- The skid of a 2.5 t welding machine is anchored through feet that stick out beyond its side rails. Two gussets brace each foot against the rail.
- Datum: the corner where the foot's top meets the rail's outer face.
- Foot: 40 mm thick, 160 mm wide, reaching 115 mm out from the rail.
- Rail: box section 100 mm high with 5 mm walls. A 20 mm deck plate lies on it, flush with its face, so the upright face is 120 mm high in all.
- An M20 anchor passes through the foot 70 mm out, midway between the gussets, whose inner faces are 100 mm apart.
- Load: if a truck leans on the machine, one anchor pulls its foot down with 10 kN.
- Quantity: 720 a year.

The anchor's pull, 10 kN at 70 mm, puts 0.7 kN m into the joint between foot and rail. The gussets spread it over the height of the rail's thin-walled side.

Each is a 12 mm plate, 110 mm along the foot and 115 mm up the rail, so it stays inside both edges. At the rail its section modulus is 12 × 115²/6 = 26,450 mm³. Half the moment gives 13 MPa, so strength has ample reserve.

The sloping edge runs at 45° and stops short of both tips, leaving 30 mm of height at the outer end and 25 mm of width at the top. Sharp points would burn away in welding.

S235 welds readily to the skid. With 720 a year and straight edges only, the pieces nest closely on a plate. They are painted with the skid.

The part in CadQuery (millimetres):

```python
"""Foot gusset."""

import cadquery as cq

shape = [(0, 0), (110, 0), (110, 30), (25, 115), (0, 115)]
thickness = 12

result = cq.Workplane("XY").polyline(shape).close().extrude(thickness)
```
